A push button in a toy has to lean 30 degrees to meet a returning arm squarely. Design the foot that carries it.

Datum: the middle of a pin's seat in a base plate slot, at the plate's surface. The slot has a 3 mm mouth and a 4 mm channel in a 3 mm skin. The button's underside is 15 mm from front to back and 7.5 mm wide, with a mushroom pin in its middle: 4.06 mm head, 2.9 mm neck, 2.8 mm high. That middle belongs 4.7 mm behind the datum and 6 mm above the plate, and 0.5 mm to the side, with the button leaning backward.

The arm presses the key 7.7 mm up the button, at right angles to it, with up to 3 N when the motor stalls. Children plug both joints together by hand. Yearly need: 20,000.

The arm's place doesn't fall on the slot grid, so the offset goes into this foot: its pin sits off the middle, and the sloping face is centred 4.7 mm behind it. The groove in that face runs sideways right through, so the button can be slid to its 0.5 mm offset.

The base is 15 mm long and reaches 10.7 mm behind the pin, the way the arm pushes. A stalled arm tips the foot over that rear edge with about 30 N mm, which asks only 30 / 10.7 = 2.8 N of the pin.

Acetal suits joints that slide together dry. The body would be thick under the high end, so a core hole of about 3 mm runs in from one side and stops 2 mm short of the other. Groove and hole point the same way, and two mould halves that draw along them form the whole piece without slides.

The model, in OpenSCAD:

```openscad
// Button wedge. A 30 degree wedge with its pin off the middle.

$fn = 96;

GRID = 15;
HALF = GRID / 2;
GROOVE_D = 4;
MOUTH = 3;
GROOVE_AXIS = 2.2;
// the undercut holds the pin and friction its place; the moulds are cut steel-safe and tuned against gauges to 0.02
PIN_D = 4.06;
PIN_NECK = 2.9;
PIN_H = 2.8;
EDGE = 0.4;
GIRDER_WALL = 2;
WEDGE_CORE = [-0.5, 3];  // x, z
HOME_SLOT_X = 60;
HOME_X = 64.7;
HOME_H = 6;
HOME_LEAN = 30;
EPS = 0.01;

x = HOME_X - HOME_SLOT_X;

function span(size, middle = 0) = [middle - size / 2, middle + size / 2];

// Section of a groove or pin, below a face at y = 0; its neck rises EPS past the face.
module lobe(d, neck) {
    translate([0, -GROOVE_AXIS])
        circle(d = d);
    translate([-neck / 2, -GROOVE_AXIS])
        square([neck, GROOVE_AXIS + EPS]);
}

// The room of a groove along y, below a face at z = 0.
module groove(length) {
    rotate([90, 0, 0])
        linear_extrude(length + 2 * EPS, center = true)
            lobe(GROOVE_D, MOUTH);
}

module pin_section() {
    intersection() {
        lobe(PIN_D, PIN_NECK);
        translate([-PIN_D, -PIN_H])
            square([2 * PIN_D, PIN_H + 2 * EPS]);
    }
}

// The mushroom pin, below a face at z = 0.
module pin() {
    intersection() {
        for (turn = [0, 90])
            rotate([90, 0, turn])
                linear_extrude(2 * PIN_D, center = true)
                    pin_section();
        // both directions of the section bound the pin
        rotate([90, 0, 0])
            linear_extrude(2 * PIN_D, center = true)
                pin_section();
        rotate([90, 0, 90])
            linear_extrude(2 * PIN_D, center = true)
                pin_section();
    }
}

// A prism from a base between two x up to a 15 mm face with a groove.
module sloped(base, x, h, lean) {
    dx = HALF * cos(lean);
    dz = HALF * sin(lean);
    difference() {
        rotate([90, 0, 0])
            linear_extrude(GRID, center = true)
                offset(r = EDGE)
                    offset(delta = -EDGE)
                        polygon([[base[0], 0], [base[1], 0], [x + dx, h - dz], [x - dx, h + dz]]);
        translate([x, 0, h])
            rotate([0, lean, 0])
                groove(GRID);
    }
}

module wedge_core(x, z) {
    translate([x, -HALF + GIRDER_WALL, z])
        rotate([-90, 0, 0])
            cylinder(r1 = 1.35, r2 = 1.5, h = GRID - GIRDER_WALL + EPS);
}

difference() {
    union() {
        sloped(span(GRID, x - 1.5), x, HOME_H, HOME_LEAN);
        pin();
    }
    wedge_core(WEDGE_CORE[0], WEDGE_CORE[1]);
}
```
